- Cross plate of a sample stage: it rides on the Y carriage and carries the X axis. Datum: centre of the Y carriage; x right, y back.
- Below: a block 27 wide in x, M3 on a 20 square, screwed from above.
- On top: X rail, 12 wide, 185 long, on y 0; eight M3, 25 apart, x -98.2 to 76.8. Its carriage clears this part by 3.
- X motor bracket, 8 thick: M4 from below (-107.2, ±9). Sensor M3 (-84.2, 18.2). End stop M5 (82.5, -11).
- Cable loops are tied at (-50, 55), (66, 55) and (87, 32).
- At the rear end of travel the Y carriage stops on a bracket at y 22.7. Bracket and motor behind it fill x ±22 at this part's height.
- The X load, about 20 N, overhangs forwards and goes out to x -80.5; wells are sipped within 0.5 of their floor.
- Make 300 a year.

Sag at the end of X travel would change the sipping height. The load of about 20 N then hangs 67 mm outside the block below. A strip 44 mm wide and 8 mm thick gives way by 20 x 67³ / (3 x 70000 x 1877) = 0.015 mm, little beside 0.5 mm. Twist from the forward overhang is to be tested.

I mill it from aluminium tooling plate, which is flat enough to take the rail directly.

The strip runs from x -115 to 98 and ends at y ±22. At the rear the carriage therefore meets its stop 0.7 mm before this plate would hit the bracket. Two wings carry the cable loops back to y 64. They start at x -34 and 50, so they pass on either side of the motor. Corners are rounded by 7 mm.

The four screws into the block lie in counterbores 5 mm deep. Their 3 mm heads would otherwise touch the X carriage.

The model, in CadQuery:

```python
"""X bed."""

import cadquery as cq

CLEAR = {3: 3.4, 4: 4.5}  # clearance holes; tapped holes are drawn at the thread's size

PLATE_T = 8
CARRIAGE_L = 45.4
CARRIAGE_PITCH = 20
RAIL_PITCH = 25
STAGE_X = 22
STOP_HEAD = 8.5
COUNTERBORE = 6.5
WELL_PITCH = 9
PLATE_X = -WELL_PITCH / 2
HOME, AWAY, RAIL = 76, 60, 185  # the axis runs towards -x, from PLATE_X
TIES = [(-50, 55), (66, 55)]  # cable ties pass through two holes; these cables run along y
CROSS_TIE = (87, 32)  # this cable runs along x

# Where the parts of the axis sit on the bed
end = PLATE_X - HOME - CARRIAGE_L / 2
middle, count = end + RAIL / 2, (RAIL - 10) // RAIL_PITCH + 1
rail_bolts = [(middle + (k - (count - 1) / 2) * RAIL_PITCH, 0) for k in range(count)]
sensor = (end + 19, 18.2)
stop = (PLATE_X + AWAY + CARRIAGE_L / 2 + STOP_HEAD / 2, -11)
bracket_bolts = [(end - PLATE_T / 2, y) for y in (-9, 9)]

tie_holes = [(x + dx, y) for x, y in TIES for dx in (-4.5, 4.5)]
tie_holes += [(CROSS_TIE[0], CROSS_TIE[1] + dy) for dy in (-4.5, 4.5)]

outline = [
    (-115, -STAGE_X), (98, -STAGE_X),
    (98, 64), (50, 64), (50, STAGE_X),  # wings that carry the cable loops
    (-34, STAGE_X), (-34, 64), (-66, 64), (-66, STAGE_X),
    (-115, STAGE_X),
]

bed = (
    cq.Workplane("XY")
    .polyline(outline).close()
    .extrude(PLATE_T)
    .edges("|Z").fillet(7)
)

bed = (
    bed.faces(">Z").workplane(origin=(0, 0, PLATE_T))
    .rarray(CARRIAGE_PITCH, CARRIAGE_PITCH, 2, 2).cboreHole(CLEAR[3], COUNTERBORE, 5)
    .pushPoints(rail_bolts + [sensor]).hole(3)
    .pushPoints([stop]).hole(5)
    .pushPoints(bracket_bolts + tie_holes).hole(CLEAR[4])
)

result = bed
```
